- Closes the motor space of a robot joint and carries the shaft's rear bearing. 4,000 a year.
- Datum: housing's rear face z = 0, motor axis; angles from the cable side.
- Housing: bore 120, face out to 141, four M3 threads on a 130 circle at 60°, 135°, 225°, 300°.
- Bearing 47 x 7, front face at z = -4.5. It floats, pushed forward by a wave spring of 130 N, 2 mm high.
- Windings end at z = -1, between 78 and 115 diameter. The brake turns above z = 6.5.
- On a 126 circle: six M3 posts from 30° every 60°, and two 3 mm dowels at 100° and 322°.
- Brake pin, 4.9 mm, at radius 44, 120°; when it catches, its end is at z = 2.5 and the side force 150 N.
- Motor leads pass at radius 53, 240°, in a sleeve 21.3 x 7.6.
- A 6.2 mm cable bundle runs at x = 66.

The bearing has to line up with the housing's bore, so its seat and the locating rim are turned on one part. The rim is 2 mm wide and 2 deep and fits the 120 bore with 0.01 of play. It stands outside the windings.

The plate is 6 mm thick, which keeps it 0.5 mm under the brake. The bearing needs more depth than that, so a hub with a 3 mm wall reaches 4.5 mm forward. Its seat is 9 mm deep: 7 for the bearing and 2 for the spring, which rests on a 1.5 mm lip.

For the cables the disc of 137 mm is cut straight at x = 62. That leaves 8.5 mm to the chamber's wall, and the locating rim stays whole. The pin slides in a 5 mm hole and still enters it by 3.5 mm when it catches; 150 N / (5 x 3.5) is under 9 MPa. Turned and milled 6061-T6 suits all this.

The part in CadQuery (millimetres):

```python
"""Large rear carrier."""

import math
import cadquery as cq

PILOT = 0.01  # off the diameter where a seat (H6) centres its part
LEAD_IN = 0.5
BREAK = 0.3
CLEARANCE = {2.5: 2.9, 3: 3.4, 4: 4.5, 5: 5.5, 6: 6.6, 8: 9}
BEARING_W = 7
BEARING_H = 6
CARRIER_T = 6
CARRIER_HUB = 4.5
CARRIER_PILOT = 2
BEARING_SPRING_GAP = 2
LOBE_PLAY = 0.6
SLEEVE_GAP = 1.1  # the least room between the lobes' tips and the sleeve round the motor's leads
DECK_DOWEL = (3, 24)
DECK_DOWEL_ANGLES = (100, 322)
PIN_D = 5
SOLENOID_ANGLE = 120
MOTOR_ANGLE = 240


def polar(r, angle):
    return r * math.cos(math.radians(angle)), r * math.sin(math.radians(angle))


radius = 75
post_r = 63
post_angles = (30, 90, 150, 210, 270, 330)
wall = 4.5
stator_r = 60
journal_r = 17.5
carrier_angles = (60, 135, 225, 300)
pin_r = 44
deck_r = 68.5
lead_pitch = 5.08

chamber_r = radius - wall
carrier_bolt_r = (stator_r + chamber_r) / 2 - 0.25
bearing_r = journal_r + BEARING_H
dowels = [polar(post_r, angle) for angle in DECK_DOWEL_ANGLES]
posts = [polar(post_r, angle) for angle in post_angles]
chord_x = stator_r + 2  # carrier, plate and board are cut back to here for the wires
lobe_r = pin_r - PIN_D / 2 - LOBE_PLAY
lead_slot = (4 * lead_pitch + 1, max(lead_pitch + 2.5, 7))  # the motor's plug or lugs pass through
lead_r = max(stator_r - 4.5 - lead_pitch / 2, lobe_r + SLEEVE_GAP + lead_slot[1] / 2)


def make_rear_carrier():
    pilot_r, hub_r, lip_r = stator_r - PILOT / 2, bearing_r + 3, bearing_r - 3.5
    floor = BEARING_W - CARRIER_HUB + BEARING_SPRING_GAP
    carrier = (
        cq.Workplane("XZ")
        .polyline([
            (bearing_r, LEAD_IN - CARRIER_HUB), (bearing_r + LEAD_IN, -CARRIER_HUB),
            (hub_r - BREAK, -CARRIER_HUB), (hub_r, BREAK - CARRIER_HUB), (hub_r, 0),
            (pilot_r - 2, 0), (pilot_r - 2, -CARRIER_PILOT),
            (pilot_r - LEAD_IN, -CARRIER_PILOT), (pilot_r, LEAD_IN - CARRIER_PILOT), (pilot_r, 0),
            (deck_r - BREAK, 0), (deck_r, BREAK),
            (deck_r, CARRIER_T - BREAK), (deck_r - BREAK, CARRIER_T),
            (lip_r, CARRIER_T), (lip_r, floor), (bearing_r, floor),
        ])
        .close()
        .revolve(360, (0, 0), (0, 1))
    )
    beyond_chord = (
        cq.Workplane("YZ", origin=(chord_x, 0, 0))
        .rect(3 * deck_r, 3 * deck_r)
        .extrude(deck_r)
    )
    holes = (
        cq.Workplane("XY")
        .pushPoints([polar(carrier_bolt_r, angle) for angle in carrier_angles])
        .circle(CLEARANCE[3] / 2)
        .extrude(2 * CARRIER_T, both=True)
        .pushPoints(posts)
        .circle(1.5)
        .extrude(2 * CARRIER_T, both=True)
        .pushPoints([polar(pin_r, SOLENOID_ANGLE)])
        .circle(PIN_D / 2)
        .extrude(2 * CARRIER_T, both=True)
        .pushPoints(dowels)
        .circle(DECK_DOWEL[0] / 2)
        .extrude(2 * CARRIER_T, both=True)
        .pushPoints([polar(lead_r, MOTOR_ANGLE)])
        .slot2D(*lead_slot, angle=MOTOR_ANGLE + 90)
        .extrude(2 * CARRIER_T, both=True)
    )
    return carrier.cut(beyond_chord).cut(holes)


result = make_rear_carrier()
```
